An 80 kg battery slides into a vehicle from the rear and is bolted down at its rear edge only. Nobody can reach the front, so this part must hold the front end by itself.

- Datum: the top of the tray floor, at the tip of the battery's front ledge.
- The ledge is 25.5 mm high and 380 mm wide, and stands 28 mm out from the battery's face. Above and below, its last 12 mm are bevelled by 3 mm, so the tip is flat from 3 to 22.5 mm above the tray.
- The tray is 2 mm mild steel. Its floor ends 7 mm in front of the datum, and its sides are 404 mm apart.
- The battery must slide in freely and stop at the datum.
- Loads: 800 N forward on the ledge's tip, 400 N upward.
- 20 a year.

Stopping the battery and holding it down takes two faces at a right angle, so a length of steel angle is already the right shape. I saw 360 mm from 30 x 30 x 3 mm S235 and weld it to the tray floor. One leg stands in front of the ledge as the stop. The other reaches back over it.

The underside of the top leg is 27 mm above the tray, which leaves 1.5 mm over the ledge, enough to slide in without catching. That leg covers 27 of the ledge's 28 mm and so stays clear of the battery's face. The upright leg is 3 mm thick and leaves 4 mm of tray floor in front for the weld.

With the 400 N lift at the leg's edge, bending is 400 x 27 / (360 x 3² / 6) = 20 MPa.

The foot of the upright leg carries more, as the 800 N push bends it the same way: 800 x 22.5 + 400 x 30 = 30,000 N mm. That is 30,000 / (360 x 3² / 6) = 56 MPa in the leg. The weld runs the full 360 mm with a 2 mm throat, and sees 30,000 / (360 x 2² / 6) = 125 MPa, about half of S235's yield.

The part in CadQuery (millimetres):

```python
"""Battery hook. Stops the battery's front ledge and holds it down.

Drawn from the angle's outer corner, 30 above the tray floor and 3 in front of the ledge's tip:
x points to the rear, y down, and z along the angle.
"""

import cadquery as cq

BATTERY = (400, 580, 225)
ANGLE = 30
ANGLE_WALL = 3

length = BATTERY[0] - 40

result = (
    cq.Workplane("XY")
    .polyline([(0, 0), (ANGLE, 0), (ANGLE, ANGLE_WALL), (ANGLE_WALL, ANGLE_WALL), (ANGLE_WALL, ANGLE), (0, ANGLE)])
    .close()
    .extrude(length)
)
```
